- Hinges the pickup holder of a roughness tester on its slide, without play, and presses the pickup's skid on the work.
- Datum: the middle of the gap between the two parts; x runs rearward, y from the pickup's axis, in mm.
- Both seats face down and lie in one plane when the pickup is level.
- Holder: seat from x -15 to -4, between lips 7.64 apart; M1.6 threads on the axis at x -11 and -6.5.
- Slide: seat from x 4 to 12, with an upright flank at y -5.1; M1.6 threads at x 6, y ±2.
- The skid lies 102 ahead of the datum. The spring must add about 0.18 N there to the pickup's weight.
- Motion: at most 1.8° up and 0.6° down. The pickup must keep its aim and not sway or roll freely. Separate stops take most of any push on its nose.
- Dry, dusty air. Yearly need: 1,500.

A leaf does both jobs: it bends like a hinge with no play, and a set angle gives the force. I cut it from 0.3 mm hard 301 strip by laser, as 1,500 a year of a plain outline don't need a die, and set it by 5° so that it presses down when it lies flat.

The free length is the 8 mm gap. A window 3.6 mm wide leaves two legs of 2 mm. Flattening the set takes 190,000 × 0.009 × 0.087/8 = 18.6 N mm, which is 0.18 N at 102 mm. The stress is 18.6/0.06 = 310 MPa, low for hard strip. One 4 mm leg would press as hard, but two legs at the edges resist sway and roll far better.

The edges aim the pickup, since the 1.8 mm screw holes have play. The front end is 7.6 mm wide and fits between the holder's lips with 0.04 mm to spare. The rear end widens to 8.9 mm, so that its side edge lies against the slide's flank.

The part in CadQuery (millimetres):

```python
"""Skid spring. Its origin lies in the middle of its free length. The edge of its wide end lies against the slide's flank, which aims the pickup."""

import cadquery as cq

SHAFT_Y = 7.4
SLIDE_W = 4.6
SLIDE_LUG = 8
LEAF_T, LEAF_W, LEAF_WAIST, LEAF_FREE = 0.3, 7.6, 4, 8  # skid spring
UNDER_SCREWS = [(2, -2), (2, 2)]  # from the front edge of the slide's seat
HOLDER_L = 32.5
HOLDER_SCREWS = (25.5, 30)
BLANK_R = 0.5
FINE_CLEAR = 1.8

front, root, back = HOLDER_SCREWS[0] - 2.2 - HOLDER_L - LEAF_FREE / 2, LEAF_FREE / 2, LEAF_FREE / 2 + SLIDE_LUG
half, flank = LEAF_W / 2, SLIDE_W / 2 - SHAFT_Y

blank = (
    cq.Workplane("XY")
    .polyline([(front, -half), (root, -half), (root, flank), (back, flank), (back, half), (front, half)])
    .close()
    .extrude(LEAF_T)
    .edges("|Z")
    .fillet(BLANK_R)
)
window = (
    cq.Workplane("XY")
    .rect(LEAF_FREE - 0.6, LEAF_W - LEAF_WAIST)
    .extrude(LEAF_T)
    .edges("|Z")
    .fillet(1)
)
screws = [(x - HOLDER_L - root, 0) for x in HOLDER_SCREWS] + [(root + x, y) for x, y in UNDER_SCREWS]
spring = (
    blank.cut(window)
    .faces(">Z")
    .workplane(origin=(0, 0, 0))
    .pushPoints(screws)
    .hole(FINE_CLEAR)
)

result = spring
```
